- Weight doesn't feed a coffee mill whose shaft lies level. This part must push roasted beans, about 10 mm long, along the shaft into the burrs.
- Datum: its end nearest the burrs; z forward, away from them.
- Shaft: 9.96 mm, turned clockwise as seen from the front, with a 4 × 16 mm spring pin across it at z 9.
- Neighbours on the shaft: the burr ends at z −0.3; a 15.8 mm collar starts at z 18.3.
- Room: a rough-cast chamber, 34 mm across at z 1, narrowing to 28 at z 19. Beans fall in from above through a 28 mm opening centred at z 9.
- Thrust from the beans is estimated at 60 N.
- Dry food contact; 3,000 a year.

Turned clockwise from the front, only a left-hand screw pushes away from the viewer, so the flights are left-handed. There are two, 3 mm thick, on a lead of 28 mm. That leaves 11 mm between them, room for a bean.

Each flight climbs 13 mm, or 0.46 of a turn. Under half a turn, two flights don't overlap along the axis and the wax die can draw straight off. The worm is investment-cast in stainless 304, which suits food and needs no hardening, as it moves beans and doesn't cut them. The bore is then finished to 10 mm and the 4 mm pin hole drilled.

It is 18 mm long, 0.3 mm short of the collar. The outside tapers from 30 to 24 mm with the chamber and keeps about 2 mm off the rough wall. The hub is 16 mm, the length of the pin, so no pin end sticks out among the beans.

The model, in CadQuery:

```python
"""Feed worm. Turned clockwise, it pushes the beans from the funnel into the burrs' mouth."""

import cadquery as cq

RUNNER_HUB_D = 16
PIN_D = 4
WORM_L = 18
WORM_R = 15
WORM_TAPER = 3
BLADES, BLADE_T, BLADE_LEAD, BLADE_BLEND = 2, 3, 28, 1
SHAFT_D = 10


def flights(section):
    """Left-handed, each less than half a turn, so that they draw along the axis."""
    start = BLADE_T / 2 + BLADE_BLEND
    path = cq.Workplane(
        obj=cq.Wire.makeHelix(
            BLADE_LEAD, WORM_L - 2 * start, WORM_R, center=cq.Vector(0, 0, start), lefthand=True
        )
    )
    flight = (
        cq.Workplane("XZ", origin=(0, 0, start))
        .placeSketch(section)
        .sweep(path, isFrenet=True)
    )
    return [flight.rotate((0, 0, 0), (0, 0, 1), k * 360 / BLADES) for k in range(BLADES)]


holes = True

root = RUNNER_HUB_D / 2 - 0.1
half, foot = BLADE_T / 2, BLADE_T / 2 + BLADE_BLEND - 0.05
blade = (
    cq.Sketch()
    .polygon(
        [
            (root - 1, -foot),
            (root, -foot),
            (root, -half),
            (root + WORM_R, -half),
            (root + WORM_R, half),
            (root, half),
            (root, foot),
            (root - 1, foot),
            (root - 1, -foot),
        ]
    )
    .vertices(cq.selectors.BoxSelector((root - 0.1, -half - 0.1, -1), (root + 0.1, half + 0.1, 1)))
    .fillet(BLADE_BLEND - 0.1)
)

worm = cq.Workplane("XY").circle(RUNNER_HUB_D / 2).extrude(WORM_L)
for flight in flights(blade):
    worm = worm.union(flight)
worm = worm.intersect(
    cq.Workplane(obj=cq.Solid.makeCone(WORM_R, WORM_R - WORM_TAPER, WORM_L))
)
if holes:
    worm = worm.cut(cq.Workplane("XY").circle(SHAFT_D / 2).extrude(WORM_L))
    worm = worm.cut(
        cq.Workplane("YZ", origin=(0, 0, WORM_L / 2))
        .circle(PIN_D / 2)
        .extrude(WORM_R, both=True)
    )

result = worm
```
